The last gear of a tiny servo turns the horn 60° each way, with 0.025 N m at stall and a 3.3 N side pull at z = 7.25, measured from its underside. It is driven at 2.875 to 1 by an 8-tooth pinion (module 0.25, 20°, shift +0.5), 4.0 mm away toward +x, from z = 0 to 2.8; it rests on a 2.4 mm pinion at z = 0 and turns a 0.8 mm sensor shaft, flat 0.28 mm from centre, ending at z = 2.25. Above are a 4.0 mm bore from z = 2.95 to 3.85 with a thrust face at its foot, a 28° wide lug opposite the pinion, down to z = 2.15, which must stop it at 80° each way, a roof behind sloping at 45° from radius 3.35 at z = 2.6, and a horn on the 3.9 mm, 20-tooth spline from z = 4.05 to 6.65, held by a 1.4 mm screw reaching 2.9 mm down; 200,000 a year.

One PA6 moulding combines the wheel, journal, spline and stop, so the torque crosses no joint between teeth and spline. The wheel has 23 teeth and a 2.8 mm face, to spread the 8.4 N of the last mesh.

Only the eleven teeth toward the pinion ever work at full height. Behind them the wheel steps down by 0.8 mm, and the ends of that step, at 86° each side, meet the lug after 80° of turn. The tips are bevelled to pass under the sloping roof.

The journal is 3.93 mm, which gives 0.07 mm of play. The wheel is cored out from below, which leaves its hub and rim about 0.6 mm thick.

The sensor's socket has a matching flat. Any rock there would be an error in the measured angle, so one rib, 1 mm long, presses 0.05 mm against the shaft. A separate 1.1 mm pilot from the top takes the horn screw. The spline's end is chamfered to start the horn.

The model, in CadQuery:

```python
"""Output gear."""

import math
import cadquery as cq

CASE_W = 8.2
WALL = 0.6
INSIDE_R = 0.15
LEAD_IN = 0.15
DECK_TOP = 9.7
TIP_ROOM = 0.55
PRESSURE_ANGLE, BACKLASH, ROOT_ROUND = 20, 0.02, 0.38  # degrees, mm, modules
OUTPUT_WHEEL = (0.25, 23, 0.06, 1.15, 1.1)
FACES = (0.6, 0.6, 1.25, 2.8)  # the servo's four wheels, this one last: 40 MPa at most in their roots when stalled at 6 V
END_PLAY = 0.15
WHEEL_GAP = 0.25
WHEEL_Z = [DECK_TOP + END_PLAY + sum(FACES[:k]) + k * WHEEL_GAP for k in range(4)]
OUTPUT_Z = (WHEEL_Z[3], WHEEL_Z[3] + FACES[3], 19.7)
LOCATING_FIT = 0.01  # the sensor's shaft in its socket, on the diameter
KEY_RIB_R, KEY_RIB_L, KEY_PRESS = 0.15, 1.0, 0.05  # one short rib keeps the sensor's shaft against its flat
SHAFT_ROOM = 0.3  # over the end of the sensor's shaft
SPLINE_D = 3.9
SPLINE_ROOT_D = 3.5
SPLINE_TEETH = 20
SPLINE_Z = 17.0
SPLINE_LEAD = 0.35
SPLINE_TOOTH = (0.38, 0.13)  # half its width at root and tip, in pitches
JOURNAL_BORE = 4.0
JOURNAL_FIT = 0.07
HORN_PILOT_D = 1.1
STOP_STEP, FULL_TEETH = 0.8, 11  # behind the teeth that do the work the wheel steps down; the ends of the step meet a lug in the cover
TOOTH_BEVEL = 0.3
HUB_INSIDE_D, RIM_INSIDE_D = 2.0, 4.0  # the output wheel is cored out between hub and rim
HORN_Z = 17.1
HORN_H = 3.7
HORN_SCREW_L = 4.0
POT_SHAFT_D, POT_FLAT, POT_SHAFT_TOP = 0.8, 0.28, 15.3  # hardened and ground stainless steel, h6
STEP_ANGLE = 180 * FULL_TEETH / OUTPUT_WHEEL[1]
JOURNAL_D = JOURNAL_BORE - JOURNAL_FIT
SOCKET_DEPTH = OUTPUT_Z[2] - HORN_Z


def level(z):
    return cq.Workplane("XY", origin=(0, 0, z))


def polar(radius, degrees):
    return (radius * math.cos(math.radians(degrees)), radius * math.sin(math.radians(degrees)))


def sector_plan(z, inner, outer, start, end):
    middle = (start + end) / 2
    return (
        level(z)
        .moveTo(*polar(inner, start))
        .threePointArc(polar(inner, middle), polar(inner, end))
        .lineTo(*polar(outer, end))
        .threePointArc(polar(outer, middle), polar(outer, start))
        .close()
    )


def flatted_plan(z, diameter, flat):
    """A circle with one flat, which faces +x at that distance from the centre."""
    half = math.sqrt((diameter / 2) ** 2 - flat**2)
    return level(z).moveTo(flat, half).threePointArc((-diameter / 2, 0), (flat, -half)).close()


def gear_plan(z, gear):
    """Involute teeth with round roots, the first on +x."""
    module, teeth, shift, addendum, dedendum = gear
    pressure, step = math.radians(PRESSURE_ANGLE), 360 / teeth
    pitch = module * teeth / 2
    base, root, tip = pitch * math.cos(pressure), pitch + module * (shift - dedendum), pitch + module * (shift + addendum)
    thickness = module * (math.pi / 2 + 2 * shift * math.tan(pressure)) - BACKLASH / 2

    def half_angle(radius):
        roll = math.acos(min(base / radius, 1))
        return math.degrees(thickness / (2 * pitch) + math.tan(pressure) - pressure - math.tan(roll) + roll)

    foot = root + ROOT_ROUND * module
    radii = [foot + (tip - foot) * k / 5 for k in range(6)]
    plan = level(z).moveTo(*polar(foot, -half_angle(foot)))
    for middle in (k * step for k in range(teeth)):
        rising = [polar(r, middle - half_angle(r)) for r in radii]
        falling = [polar(r, middle + half_angle(r)) for r in reversed(radii)]
        plan = (
            plan.spline(rising[1:], includeCurrent=True)
            .lineTo(*falling[0])
            .spline(falling[1:], includeCurrent=True)
            .threePointArc(polar(root, middle + step / 2), polar(foot, middle + step - half_angle(foot)))
        )
    return plan.close()


def spline_plan(z):
    tip, root, (wide, narrow) = SPLINE_D / 2, SPLINE_ROOT_D / 2, SPLINE_TOOTH
    tooth = [(root, -wide), (tip, -narrow), (tip, narrow), (root, wide)]
    points = [polar(radius, 360 * (k + part) / SPLINE_TEETH) for k in range(SPLINE_TEETH) for radius, part in tooth]
    return level(z).polyline(points).close()


def turned(points):
    return cq.Workplane("XZ").polyline(points).close().revolve(360, (0, 0), (0, 1))


face, journal, top, shaft_end = (z - OUTPUT_Z[0] for z in (OUTPUT_Z[1], SPLINE_Z, OUTPUT_Z[2], POT_SHAFT_TOP))
step = face - STOP_STEP

# Wheel, bevelled, stepped down at the back for the stop, and cored out from below
module, teeth, shift, addendum, _ = OUTPUT_WHEEL
edge = module * (teeth / 2 + shift + addendum) - TOOTH_BEVEL
core = (
    level(0)
    .circle(RIM_INSIDE_D / 2)
    .circle(HUB_INSIDE_D / 2)
    .extrude(step - WALL)
    .faces(">Z")
    .edges()
    .fillet(INSIDE_R)
)
gear = (
    gear_plan(0, OUTPUT_WHEEL)
    .extrude(face)
    .cut(turned([(edge, face), (edge + WALL, face - WALL), (edge + WALL, face)]))
    .cut(sector_plan(step, JOURNAL_D / 2 - WALL, CASE_W / 2, STEP_ANGLE, 360 - STEP_ANGLE).extrude(STOP_STEP))
    .cut(core)
)

# Journal, and the spline with its lead-in
gear = (
    gear.union(level(step).circle(JOURNAL_D / 2).extrude(journal - step))
    .union(spline_plan(journal).extrude(top - journal))
    .cut(turned([(JOURNAL_D / 2 - SPLINE_LEAD, top), (JOURNAL_D / 2, top - SPLINE_LEAD), (JOURNAL_D / 2, top)]))
)

# Socket that slides on the sensor's shaft, so that thrust goes into the pinion below, or into the thrust face above; pilot for the horn screw
rib = (
    level(shaft_end - KEY_RIB_L)
    .center(KEY_PRESS - POT_SHAFT_D / 2 - KEY_RIB_R, 0)
    .circle(KEY_RIB_R)
    .extrude(KEY_RIB_L + SHAFT_ROOM)
)
lead_in = cq.Solid.makeCone(POT_SHAFT_D / 2 + LEAD_IN, POT_FLAT - LEAD_IN, 2 * LEAD_IN + POT_SHAFT_D / 2 - POT_FLAT)
pilot = level(top).circle(HORN_PILOT_D / 2).extrude(-(HORN_SCREW_L - (HORN_H - SOCKET_DEPTH) + TIP_ROOM))
gear = (
    gear.cut(flatted_plan(0, POT_SHAFT_D + LOCATING_FIT, POT_FLAT).extrude(shaft_end + SHAFT_ROOM))
    .union(rib)
    .cut(cq.Workplane(obj=lead_in))
    .cut(pilot)
    .faces(">Z")
    .edges("%CIRCLE")
    .edges(cq.selectors.RadiusNthSelector(0))
    .chamfer(LEAD_IN)
)

result = gear
```
